Under the tail of a thumb-operated rocker in a tape feeder, a small piece must seat the return spring and end the rocker's stroke. Heights are from the floor of the frame's round pocket, which is 6.5 mm across. The compression spring is 6 mm outside and 4.8 mm inside, and needs 11 mm between its seat and the rocker's underside at 11.8 mm. A 4 mm peg on that underside, inside the spring, ends at 11.2 mm. After 10° of travel, when the peg's middle has come down to about 7 mm and 1.3 mm away from the rocker's pivot, and the peg is tilted by the same angle with its outer side lower, it must be stopped. A hard thumb press then puts 60 N on the stop. Annual quantity is 40,000; the place is dry and indoors.

Spring seat and end stop share one axis, so one moulded peg does both and needs no fastening: the spring holds it down. Acetal takes the knocks quietly and slides against the spring.

The foot is 6.2 mm across, loose in the pocket, and 0.8 mm thick, which gives the spring its 11 mm. The stem is 4.4 mm at its root, 0.2 mm clear of the coils all round, so it centres the spring. It tapers to 2 mm at the tip, away from the coils as they close and tilt.

The tip stands 7.05 mm above the pocket's floor, where the peg arrives at the end of its 10°. Its edge is rounded, which leaves a flat about 1.5 mm across: 60 N spread over all its 1.8 mm² would be 33 MPa, about half of what acetal bears. But the tilted peg meets one edge first, and beds in under hard presses until about half the flat carries it, at some 67 MPa, which is all that acetal bears. That is 0.75 mm × tan 10° = 0.13 mm deep; it adds about 0.3° to the stroke and does no harm. A tapered hollow from below evens out the wall and limits sinking.

The part in FreeCAD (millimetres):

```python
"""Release stop. The spring stands on its foot at z = 0; the lever's peg comes down on its tip."""

import math
import FreeCAD as App
import Part
from FreeCAD import Vector

RELEASE_STOP_D, RELEASE_STOP_H, RELEASE_STOP_FOOT = (6.2, 4.4, 2), 6.25, 0.8  # across foot, root and tip


def outline(corners):
    """A face in XZ through corners (x, z) or (x, z, radius)."""
    points = [Vector(c[0], 0, c[1]) for c in corners]
    turns = []
    for k, (p, corner) in enumerate(zip(points, corners)):
        if len(corner) == 2:
            turns.append([p])
            continue
        a, b = (points[k - 1] - p).normalize(), (points[(k + 1) % len(points)] - p).normalize()
        half = a.getAngle(b) / 2
        run = corner[2] / math.tan(half)
        middle = p + (a + b).normalize() * (corner[2] * (1 / math.sin(half) - 1))
        turns.append([p + a * run, middle, p + b * run])
    edges = []
    for turn, following in zip(turns, turns[1:] + turns[:1]):
        if len(turn) == 3:
            edges.append(Part.Arc(*turn).toShape())
        edges.append(Part.LineSegment(turn[-1], following[0]).toShape())
    return Part.Face(Part.Wire(edges))


foot, root, tip = (d / 2 for d in RELEASE_STOP_D)

# Half a section (radius, z), to revolve about Z
section = outline([
    (tip, -RELEASE_STOP_FOOT),
    (foot, -RELEASE_STOP_FOOT),
    (foot, 0),
    (root, 0, 0.2),
    (tip, RELEASE_STOP_H, 0.3),
    (0, RELEASE_STOP_H),
    (0, RELEASE_STOP_H / 2),
    (tip / 2, RELEASE_STOP_H / 2, 0.3),
])
stop = section.revolve(Vector(0, 0, 0), Vector(0, 0, 1), 360)

result = stop
Part.show(result)
```
